Two plates carry the operating notices on the control box of a sheet lifter, one on each side of a vacuum gauge. They lie on a flat, painted steel face that leans back 15 degrees. Measured from the face's centreline and lower edge, each has the room between the gauge's rim at 27 mm and the face's side edge at 145 mm, and up to the screw heads at 114 mm. Nothing loads them, but oily gloves and cleaning rags pass over them every day. The operator reads them from about a metre away. We need 400 a year.

The plate only has to stay flat, stay legible and stay on. A printed film would be cheaper, but its edges lift under oily rags. I choose 0.8 mm aluminium 5052, which does not rust where the paint gets scratched, and paint it white as a ground for dark text.

At 80 x 56 mm it fills about two thirds of the 118 mm width between gauge and edge, so a margin remains on both sides and a hand can reach the gauge's rim. The corners are rounded to 2 mm so that they catch neither gloves nor rags.

There are no holes. With no load to carry, the plate is bonded over its whole back, which keeps oil from creeping behind it and leaves the full face for text. Laser cutting gives the outline directly, and tumbling takes off the burr.

The part in build123d (millimetres):

```python
"""Notice plate. The origin is the middle of its back, which lies 92 mm to either side of the face's centreline and 37 mm up from its lower edge."""

from build123d import *

Z = Vector(0, 0, 1)
LABEL_T = 0.8
NOTICE_PLATE = (80, 56)
RIVET_HOLE = 3.3
UP = (Align.CENTER, Align.CENTER, Align.MIN)
CUT = Mode.SUBTRACT


def boss(at, along, d, length, mode=Mode.ADD):
    with Locations(Plane(at, z_dir=along)):
        Cylinder(d / 2, length, align=UP, mode=mode)


size = NOTICE_PLATE
rivets = ()

with BuildPart() as plate:
    with BuildSketch():
        RectangleRounded(*size, 2)
    extrude(amount=LABEL_T)
    for x, y in rivets:
        boss((x, y, 0), Z, RIVET_HOLE, LABEL_T, CUT)

result = plate.part
```
